- One of two fingers of a robot's gripper, which stay parallel as they close.
- Datum: the axis of the inner link's pin; x toward the tip, gripping toward −y.
- Pins: 5.95 mm, at (0, 0) and (−22, 20), each held at both ends by links whose inner faces are 40.6 mm apart. The finger turns on them by up to 40°.
- A 5.95 mm spacer pin joins the first pin's two links, 20 mm from that pin. It swings from (−17, −11) when open to (−20, 2.5) when shut.
- When shut, the gripping faces of the two fingers meet at y −8.
- The gripping face is a replaceable rubber pad: 2 mm thick, 54 × 28 mm, from x 10 to 64, with countersunk M3 × 6 screws at x 20 and 50, 9 mm to each side, through 5 mm holes in the rubber.
- Load: 90 N of grip plus 29 N from a 3 kg object, at the pad's middle.
- Rain, grit and drops on concrete.
- 120 a year.

The two pins fix the finger's angle, so it has to be stiff between them and the pad. I mill it from 6061 from both sides, with the pin holes reamed. The pad's screw holes take a third clamping, from the gripping face.

The blade is 28 mm wide, like the pad, and has a flat face at y −6, so the rubber brings it to −8. It tapers from 12 mm at the pin to 4 mm at the tip, which can slip under an object. At the outer screws it is still 5.8 mm thick, enough for M3 threads. The countersinks are only 4.5 mm across, so the heads stand 1.1 mm proud and hold the rubber, 0.9 mm below its face.

Bosses 12 mm across and 40 mm long surround both pins. They leave 0.3 mm to the links on each side, and the long bores keep the finger from tilting. A web 10 mm wide joins the second pin to the blade; when shut, it clears the links' spacer pin by 2.5 mm.

The load bends the root by about 119 × 0.037 = 4.4 N m, under 10 MPa.

CAD program (OpenSCAD, mm):

```openscad
// Finger.

$fn = 96;

INNER_PIVOT = [92, 22];
OUTER_PIVOT = [70, 42];
HAND_W = 40;
PIN_D = 6;
FINGER_W = 28;
FINGER_WEB = 10;
FINGER_L = 66;
PAD_T = 2;
PAD_Y = 8;
PAD_L = 54;
PAD_SCREWS = [for (x = [-17, 13], y = [-9, 9]) [x, y]];
PAD_SINK = 4.5;
SCREW_D = 3;
eps = 0.01;

KNUCKLE = OUTER_PIVOT - INNER_PIVOT;
FINGER_R = PAD_Y - PAD_T;
FINGER_BLADE = [[[0, 0], FINGER_R], [[FINGER_L - 2, 2 - FINGER_R], 2]];

// The outline round circles [centre, radius].
module belt(circles) {
    hull()
        for (c = circles)
            translate(c[0]) circle(c[1]);
}

module rod(d, length, at) {
    for (p = at)
        translate(p) cylinder(d = d, h = length, center = true);
}

// A countersunk hole, down from a face at z = 0.
module countersunk_hole(d, sink_d, depth) {
    sink = (sink_d - d) / 2;
    translate([0, 0, -depth]) cylinder(d = d, h = depth);
    translate([0, 0, -sink])
        cylinder(r1 = d / 2, r2 = sink_d / 2 + eps, h = sink + eps);
}

// About its inner pin and its middle plane; it grips toward -y.
module finger() {
    difference() {
        union() {
            linear_extrude(FINGER_W, center = true)
                belt(FINGER_BLADE);
            linear_extrude(FINGER_WEB, center = true)
                belt(concat(FINGER_BLADE, [[KNUCKLE, FINGER_R]]));
            rod(2 * FINGER_R, HAND_W, [[0, 0], KNUCKLE]);
        }
        rod(PIN_D, HAND_W + 2 * eps, [[0, 0], KNUCKLE]);
        translate([FINGER_L - 2 - PAD_L / 2, -FINGER_R, 0])
            rotate([90, 0, 0])
                for (p = PAD_SCREWS)
                    translate(p) countersunk_hole(SCREW_D, PAD_SINK, 2 * FINGER_R);
    }
}

finger();
```
